Bolts pass crosswise through the guard hoop of an underwater vehicle, and tightening them must not flatten the hoop's tube. The tube is aluminium, 76.2 mm outside with a 4.76 mm wall. On the bolt's entry side its hole is 18 mm across. On the far side it is 13.5 mm for an M12 bolt or 11 mm for an M10. One design should serve both bolts, which are tightened to no more than 15 kN. The clamped part or washer on the entry side lies against the tube's outer crown. Sea water fills the tube. Forty-eight are needed a year.

The bolt's pull needs a solid path through the hollow tube. A sleeve drops through the 18 mm hole and stands on the inside of the far wall, whose smaller hole it cannot pass. The squeeze then goes through the sleeve and one wall, not through the tube's round flanks.

It is 17.9 mm outside and 13 mm in bore, so it clears both bolts. Its length follows from the tube: 38.1 mm to the centre plus 32.1 mm to where the rim meets the curved inner wall, so 70.2 mm. The top is then level with the outer crown. The section is about 119 mm², and 15 kN makes 126 MPa on average, under half the yield of 6061-T6. The rim first touches the curved wall at two points, so it beds in there as the bolt is tightened.

Using aluminium avoids a galvanic couple with the tube. The sleeve is turned, drilled and parted off.

CAD program (FreeCAD, mm):

```python
"""Tube sleeve. It passes one wall of the guard tube and stands on the other."""

import FreeCAD as App
import Part
from FreeCAD import Vector
from math import sqrt

SLEEVES = {6: (6.4, 10), 8: (8.4, 12), 12: (13, 18)}
TUBE = 76.2
GUARD_WALL = 4.76

bore, outside = SLEEVES[12]
length = round(TUBE / 2 + sqrt((TUBE / 2 - GUARD_WALL) ** 2 - outside ** 2 / 4), 1)
base = Vector(0, 0, -length)

sleeve = Part.makeCylinder((outside - 0.1) / 2, length, base)
sleeve = sleeve.cut(Part.makeCylinder(bore / 2, length, base))

result = sleeve
Part.show(result)
```
